We need the input end of a hand-turned universal joint socket, 6,000 a year. It takes a 3/8 inch ratchet square to ISO 1174-1, whose sprung ball must click in, and passes 30 N m to a 12 mm square steel block that swings on a cross pin.

Measure from the pin's axis. The block's end sweeps a 7.7 mm radius towards the ratchet. The pin has a 4.9 mm shank, a 5.1 mm knurled neck at one end, and 6 mm ends, 18.8 mm apart, that must stay flush. A disc spring on one side of the block needs a 0.2 mm gap, and is pressed down as the block goes in. A fork faces this body at 90 degrees, its pin 6 mm away; this body must swing 40 degrees into its 12.2 mm slot. The tool passes a 22 mm gap and lives in oil and damp.

The torque has to go from a square into two ears, so I make one piece of 42CrMo4: cold forged with the square in it, turned, milled, hardened and chrome plated against damp.

The slot is 12.2 mm wide, which gives the block its 0.2 mm. Its floor is 8 mm from the pin and clears the 7.7 mm sweep. The ears end in a 5.3 mm radius, so at 10.6 mm wide they enter the facing slot. A 19 mm body passes the gap and leaves them 3.4 mm thick in the middle. Inside each tip a 30 degree lead-in, 0.6 mm wide, presses the disc spring down.

Both ears have 5 mm holes, one of them tight on the knurl, with 6 mm countersinks that sink the pin's ends. The 9.7 mm square runs 13 mm from the face to the slot. One inside groove, 11.2 mm in diameter and 5.5 mm from the face, cuts all four ball recesses because it misses the corners.

The part in CadQuery (millimetres):

```python
"""Drive body."""

from math import hypot, isclose, radians, tan
import cadquery as cq

BODY_D = 19
EAR_R = 5.3
FLANK_L = 3  # straight flank, from the pin
FLANK_R = 6  # sweep from the flank to the body
EDGE_R = 0.7  # polished rim of the ears
SLOT_W = 12.2
SLOT_R = 2
RAMP_W = 0.6  # lead-in inside the tip of each ear
RAMP = 30
FLOOR = 8  # pin to the floor of the slot
HOLE_D = 5
SEAT_D = 6  # countersink for the pin's ends
SEAT_DEPTH = 1
POINT = 118  # cone of the pin seats
DRIVE_L = 21  # pin to the drive face
HEEL_R = 1
SQUARE = 9.7  # 3/8 inch female square, ISO 1174-1
SQUARE_R = 0.6
SQUARE_END = FLOOR - 1  # the square breaks through into the slot
LEAD_IN_D = 12
DETENT_AT = 5.5  # recesses for the driver's ball, from the face, ISO 1174-1
DETENT_D = 11.2
DETENT_FLAT = 1.5
DETENT_RAMP = 30


def point_length(d):
    """Length of a seat's cone from its tip to the diameter d."""
    return d / 2 / tan(radians(POINT / 2))


SEAT_TIP = BODY_D / 2 - SEAT_DEPTH - point_length(SEAT_D)
DETENT_RUN = (DETENT_D - SQUARE) / 2 / tan(radians(DETENT_RAMP))


def drilled(d, tip):
    """A hole along Z that ends in a cone at z = tip and is open above."""
    return (
        cq.Workplane("XZ")
        .polyline([(0, tip), (d / 2, tip + point_length(d)), (d / 2, tip + BODY_D), (0, tip + BODY_D)])
        .close()
        .revolve(360, (0, 0), (0, 1))
    )


def on_rim(edge):
    """Whether an edge runs along the outside of the body, around the ears."""
    p = edge.positionAt(0.5)
    return isclose(hypot(p.x, p.y), BODY_D / 2, abs_tol=1e-3) and edge.Center().z < DRIVE_L / 2


def forked(blank):
    """Cuts the ears, the slot with its lead-in and the countersunk pin holes into a turned body."""
    seat = drilled(SEAT_D, SEAT_TIP)
    flare_x, flare_z = EAR_R + FLANK_R, FLANK_L + FLANK_R
    ears = (
        cq.Workplane("XZ")
        .moveTo(-flare_x, -BODY_D)
        .lineTo(-flare_x, flare_z)
        .radiusArc((-EAR_R, FLANK_L), FLANK_R)
        .lineTo(-EAR_R, 0)
        .threePointArc((0, -EAR_R), (EAR_R, 0))
        .lineTo(EAR_R, FLANK_L)
        .radiusArc((flare_x, flare_z), FLANK_R)
        .lineTo(flare_x, -BODY_D)
        .close()
        .extrude(BODY_D, both=True)
    )
    slot = (
        cq.Workplane("XY", origin=(0, 0, FLOOR - BODY_D / 2))
        .box(2 * BODY_D, SLOT_W, BODY_D)
        .edges("|X")
        .fillet(SLOT_R)
    )
    mouth = SLOT_W / 2 + RAMP_W
    top = mouth - FLOOR * tan(radians(RAMP))
    lead_in = (
        cq.Workplane("YZ")
        .polyline([(-mouth, -EAR_R), (mouth, -EAR_R), (top, FLOOR - EAR_R), (-top, FLOOR - EAR_R)])
        .close()
        .extrude(BODY_D, both=True)
    )
    pin_hole = cq.Workplane("XZ").circle(HOLE_D / 2).extrude(BODY_D, both=True)
    return (
        blank.cut(ears)
        .edges()
        .filter(on_rim)
        .fillet(EDGE_R)
        .cut(slot)
        .cut(lead_in)
        .cut(pin_hole)
        .cut(seat.rotate((0, 0, 0), (1, 0, 0), 90))
        .cut(seat.rotate((0, 0, 0), (1, 0, 0), -90))
    )


body = (
    cq.Workplane("XY", origin=(0, 0, -EAR_R - 1))
    .circle(BODY_D / 2)
    .extrude(DRIVE_L + EAR_R + 1)
    .faces(">Z")
    .edges()
    .fillet(HEEL_R)
)
square = (
    cq.Workplane("XY", origin=(0, 0, SQUARE_END))
    .rect(SQUARE, SQUARE)
    .extrude(DRIVE_L)
    .edges("|Z")
    .fillet(SQUARE_R)
)
chamfer = (
    cq.Workplane("XZ")
    .polyline([(0, DRIVE_L - LEAD_IN_D / 2), (LEAD_IN_D / 2, DRIVE_L), (0, DRIVE_L)])
    .close()
    .revolve(360, (0, 0), (0, 1))
)
half, deep = DETENT_FLAT / 2, (DETENT_D - SQUARE) / 2
detent_r, detent_z = DETENT_D / 2, DRIVE_L - DETENT_AT
detent = (
    cq.Workplane("XZ")
    .polyline(
        [
            (detent_r, detent_z - half),
            (detent_r, detent_z + half),
            (detent_r - 2 * deep, detent_z + half + 2 * DETENT_RUN),
            (detent_r - 2 * deep, detent_z - half - 2 * DETENT_RUN),
        ]
    )
    .close()
    .revolve(360, (0, 0), (0, 1))
)
body = body.cut(square).cut(chamfer).cut(detent)

result = forked(body)
```
